Each post that hangs a monorail from the ceiling splits just above the beam, so the beam can be taken down. This piece is the short lower end. Heights are from the top of the foot plate that it stands on.

- A collar bored 102 slips over its top from 85 to 105 and is fixed there for good.
- The upper post starts at 110 and must not touch it.
- Load: 3.2 kN hanging, plus up to 0.6 kN m of bending from a carrier in the curve.
- 180 a year, painted with the foot.

Bending decides more than the pull does, so I want a large, thin tube and not a solid bar. Stock tube of 101.6 x 4 fits the 102 collar with 0.4 to spare at its nominal size, but it may come 1% over, at 102.6, and then the collar does not go on. So the top 20 is turned to 101.6 wherever the tube is larger, which takes about 0.5 off the wall at most. Its section modulus is about 28,800 mm³, so 0.6 kN m gives 21 MPa. The hanging load adds 3,200 / 1,226 = 2.6 MPa. The 4 mm wall is also comfortable to weld at both ends.

Cut to 105, it fills the collar's seat and stops 5 short of the upper post, so the two tubes never meet before the joint is bolted.

S235 welds without preparation. Two square saw cuts, and the turned top where the tube is large, are the whole job.

CAD program (build123d, mm):

```python
"""Post stub."""

from build123d import *

POST_D = 101.6
POST_WALL = 4
STUB_H = 105
CUT = Mode.SUBTRACT


def rods(d, points, z0, z1, plane=Plane.XY, mode=Mode.ADD):
    with Locations(*[plane.location * Pos(x, y, (z0 + z1) / 2) for x, y in points]):
        Cylinder(d / 2, abs(z1 - z0), mode=mode)


def rod(d, z0, z1, plane=Plane.XY, mode=Mode.ADD):
    rods(d, [(0, 0)], z0, z1, plane, mode)


with BuildPart() as stub:
    rod(POST_D, 0, STUB_H)
    rod(POST_D - 2 * POST_WALL, 0, STUB_H, mode=CUT)

result = stub.part
```
